Under a small radio-control servo, this cover closes the open bottom of a case that measures 33.2x15.2 mm outside and has 1 mm walls, and supports the circuit board, in damp air and vibration. Measured from the seam, upward positive, the centred 25.8x11 mm board has its underside at 0.7 mm and needs 1.2 mm free beneath it for components; a 4.8 mm wide rubber grommet at one end has to be pressed upward; and four 1.4 mm screws, with heads 2.5 mm across and 0.8 mm high, come up at x ±14.8, y ±5.8 through corner posts that reach 1.6 mm inward from the screws' axes. Nothing, screw heads included, may hang lower than 4.5 mm below the seam, and 20,000 covers are needed a year.

I mould the cover in PBT-GF30, 1.5 mm thick with sloping edges. Two lips, 1.2 mm high, stand along the long sides between the corner posts and enter the case with 0.05 mm of clearance a side. The ends have no lips, so the grommet stands on a flat face and is pressed by the seam itself.

Between the lips a well thins the floor to 0.8 mm and leaves 1.4 mm under the board. Four rests rise from it and reach 0.45 mm under the board's edges, clear of the components.

Shallow pockets, open at the corners, leave 1.2 mm of plastic under the screw heads. The heads stand 0.5 mm proud, which puts the lowest point 2 mm below the seam.

The part in FreeCAD (millimetres):

```python
"""Bottom cover. Its origin lies in its seam."""

from math import radians, tan
import FreeCAD as App
import Part
from FreeCAD import Vector

CASE_L, CASE_W, CORNER_R = 33, 15, 1
DRAFT = 0.5
MIDDLE_H = 14
COVER_H = 1.5
HEAD_PROUD = 0.5  # the servo stands on its four screw heads
SEAM_Z = HEAD_PROUD + COVER_H + MIDDLE_H
COVER_TAPER = 12
EAR_Z = 3.3
WALL = 1
RIB = 0.8
SLIP = 0.05
SCREW_X, SCREW_Y, POST_R = 14.8, 5.8, 1.7  # corner posts
COVER_FLOOR, LIP_H, HEAD_POCKET_D = 0.8, 1.2, 2.9
SCREW_HEAD_H = 0.8
SCREW_CLEAR = 1.6
HEAD_SEAT_Z = SCREW_HEAD_H - SEAM_Z
BOARD_W = 11
BOARD_Z = 0.7 - MIDDLE_H
BOARD_REST_X = 11.4
BOARD_GRIP = 0.45
LEAN = tan(radians(DRAFT))
SEAM_IN = EAR_Z * LEAN  # the case is widest at the ears and at the cover
FOOT_IN = SEAM_IN - MIDDLE_H * LEAN
CORNERS = [(i * SCREW_X, j * SCREW_Y) for i in (1, -1) for j in (1, -1)]
BOARD_RESTS = [(i * BOARD_REST_X, j) for i in (1, -1) for j in (1, -1)]


def rounded_rectangle(z, length, width, radius):
    x, y = length / 2 - radius, width / 2 - radius
    centres = [(x, y), (-x, y), (-x, -y), (x, -y)]
    arcs = [
        Part.makeCircle(radius, Vector(cx, cy, z), Vector(0, 0, 1), 90 * i, 90 * (i + 1))
        for i, (cx, cy) in enumerate(centres)
    ]
    edges = []
    for i, arc in enumerate(arcs):
        edges.append(Part.makeLine(arcs[i - 1].Vertexes[-1].Point, arc.Vertexes[0].Point))
        edges.append(arc)
    return Part.Wire(edges)


def outline(z, inset=0):
    """The case's plan at height z."""
    return rounded_rectangle(z, CASE_L - 2 * inset, CASE_W - 2 * inset, CORNER_R - inset)


def bar(z, length, width, y):
    x, w = length / 2, width / 2
    return Part.makePolygon([
        Vector(-x, y - w, z),
        Vector(x, y - w, z),
        Vector(x, y + w, z),
        Vector(-x, y + w, z),
        Vector(-x, y - w, z),
    ])


lip_out = CASE_W / 2 - FOOT_IN - WALL - SLIP
lip_l = 2 * (SCREW_X - POST_R + 0.1 - SLIP)
cover_in = FOOT_IN + COVER_H * tan(radians(COVER_TAPER))
cover = Part.makeLoft([outline(-COVER_H, cover_in), outline(0, FOOT_IN)], True, True)

# two lips between the corner posts, the well between them, and rests for the board
lip_in = LIP_H * tan(radians(5))
lips = []
for j in (1, -1):
    y = j * (lip_out - RIB / 2)
    foot = bar(0, lip_l, RIB, y)
    top = bar(LIP_H, lip_l - 2 * lip_in, RIB - 2 * lip_in, y)
    lips.append(Part.makeLoft([foot, top], True, True))
cover = cover.multiFuse(lips).removeSplitter()

well_h = COVER_H - COVER_FLOOR
well_w = 2 * (lip_out - RIB)
well = Part.Face(rounded_rectangle(0, lip_l + 2 * WALL, 2 * (SCREW_Y - POST_R), WALL))
well = well.extrude(Vector(0, 0, -well_h))
well = well.fuse(Part.makeBox(lip_l, well_w, well_h, Vector(-lip_l / 2, -well_w / 2, -well_h)))
cover = cover.cut(well.removeSplitter())

rest_w = lip_out - RIB / 2 - BOARD_W / 2 + BOARD_GRIP
rest_h = BOARD_Z + MIDDLE_H + COVER_H - COVER_FLOOR
rests = []
for x, j in BOARD_RESTS:
    y = j * (BOARD_W / 2 - BOARD_GRIP + rest_w / 2)
    corner = Vector(x - RIB, y - rest_w / 2, COVER_FLOOR - COVER_H)
    rests.append(Part.makeBox(2 * RIB, rest_w, rest_h, corner))
cover = cover.multiFuse(rests).removeSplitter()

# screw holes, and head pockets that open at the corners
for x, y in CORNERS:
    cover = cover.cut(Part.makeCylinder(SCREW_CLEAR / 2, COVER_H, Vector(x, y, -COVER_H)))

pocket = Part.Face(rounded_rectangle(
    HEAD_SEAT_Z + MIDDLE_H, 2 * HEAD_POCKET_D, 2 * HEAD_POCKET_D, HEAD_POCKET_D / 2
)).extrude(Vector(0, 0, -COVER_H))
for i in (1, -1):
    for j in (1, -1):
        place = Vector(i * (SCREW_X + HEAD_POCKET_D / 2), j * (SCREW_Y + HEAD_POCKET_D / 2), 0)
        cover = cover.cut(pocket.translated(place))

result = cover.removeSplitter()
Part.show(result)
```
